- Side wall of a small hood over a supply connector, at the end of a cable trough.
- Datum: the hood's end plate, inner face, and the trough's underside.
- The trough is 3 mm sheet, 190 mm wide outside, with walls 85 mm high.
- The roof is 3 mm sheet of the same width. It runs level at 243 mm for 300 mm from the end plate, then slopes down to 95 mm high at 400 mm.
- The end plate is 196 mm wide.
- The joint must tolerate a millimetre of error in the folded parts.
- Load: a boot or a dropped tool. Metal powder about.
- Two per machine, 60 a year, both sides alike.

Set between the folded sheets, this wall would need an exact fit. So it goes outside them: it laps the trough's wall from 10 mm above the underside to the wall's top, 75 mm in all, and covers the roof's edge. A small error in a fold then only shifts the weld.

Its upper edge follows the roof, level for 300 mm and then sloping, and it ends 400 mm from the end plate. Two walls of 3 mm outside a 190 mm trough make 196 mm, the end plate's width, so all faces finish flush.

It is a flat blank, laser-cut from 3 mm DC01, the same thickness as the sheets it is welded to. With no bends and no holes, one blank serves for left and right.

The model, in FreeCAD:

```python
"""Hood side.

The end plate's inner face is at x = 360, and the wall runs from it toward -x. The trough's underside is at z = 200, and y = 0 is the middle of the sheet.
"""

import FreeCAD as App
import Part
from FreeCAD import Vector

BAND = 3
TROUGH_X = (-2160, 360)
TROUGH_Z = (200, 285)
HOOD_X, HOOD_TOP = (-40, 60), 443

points = [
    (TROUGH_X[1], HOOD_TOP),
    (HOOD_X[1], HOOD_TOP),
    (HOOD_X[0], TROUGH_Z[1] + 10),
    (HOOD_X[0], TROUGH_Z[0] + 10),
    (TROUGH_X[1], TROUGH_Z[0] + 10),
]
outline = Part.makePolygon([Vector(x, -BAND / 2, z) for x, z in points + points[:1]])
side = Part.Face(outline).extrude(Vector(0, BAND, 0))

crown = Vector(HOOD_X[1], 0, HOOD_TOP)
side = side.makeFillet(2 * BAND, [e for e in side.Edges if e.CenterOfMass.distanceToPoint(crown) < 0.01])

result = side
Part.show(result)
```
